To reach IP65, the joint between an outdoor handle's housing and a cabinet door needs a seal that surrounds every opening in the door, 20,000 a year. From the shaft's axis, the housing's seat is 50.8 mm wide, from 25.9 above to 135.9 below, with corner radii of 3.4 at the top and 8.4 at the foot, and lies 2 mm from the door; in its middle 45 mm the housing is mostly hollow and gives no backing. The openings are a 27 mm hole with 8.5 mm holes at (16.5, 16.5) and (-16.5, -16.5), and a 40.5 mm square centred 105 below; posts of 11 mm at the small holes, and of 12.4 mm at (15.6, -120.6) and (-15.6, -89.4), must bear directly on the door.

Flat faces and a fixed 2 mm gap suit a die-cut gasket. I take self-adhesive closed-cell foam, 3 mm thick, which the gap squeezes by a third. A steel-rule die is cheap, and the part needs no dispensing machine.

The outline stays 0.3 mm inside the seat all round, so the foam can be laid in without catching. Two square openings, 44 mm wide with R5 corners, are centred on the shaft and 105 mm below it. At 22 mm from the centre their sides just clear the 11 mm posts, which reach 16.5 + 5.5 = 22 mm, and the larger ones at 21.8. All four posts therefore touch bare door.

That leaves a strip 3.1 mm wide beside each opening, the narrowest place. The housing backs 2.6 mm of it. It is slim for IP65 and should be tested, but the width of the housing allows no more. Between the openings the foam stays whole, which keeps the gasket in shape while it is stuck on.

CAD program (OpenSCAD, mm):

```openscad
// Dish seal; the dish is the handle's housing. Y runs up from the housing's foot, 137.5 mm below the shaft's axis.

$fn = 96;

SHAFT_Y = 137.5;
CAP_Y = SHAFT_Y - 105; // the door's openings for shaft and lock are 105 apart
DISH_L = 165;
DISH_W = 54;
HEAD_R = 5;
FOOT_R = 10;
POST_D = 10;
HEAD_PITCH = 16.5;
HEAD_POST_D = 11;
SEAL_OPENING = 2 * HEAD_PITCH + HEAD_POST_D;
SEAL_T = 3;
SEAL_EDGE = 1.6;

edge = SEAL_EDGE + 0.3;

module openings() {
    for (y = [SHAFT_Y, CAP_Y])
        translate([0, y])
            offset(r = POST_D / 2)
                offset(delta = -POST_D / 2)
                    square(SEAL_OPENING, center = true);
}

module outline() {
    hull()
        for (side = [-1, 1]) {
            translate([side * (DISH_W / 2 - HEAD_R), DISH_L - HEAD_R])
                circle(r = HEAD_R - edge);
            translate([side * (DISH_W / 2 - FOOT_R), FOOT_R])
                circle(r = FOOT_R - edge);
        }
}

module seal() {
    linear_extrude(height = SEAL_T)
        difference() {
            outline();
            openings();
        }
}

seal();
```
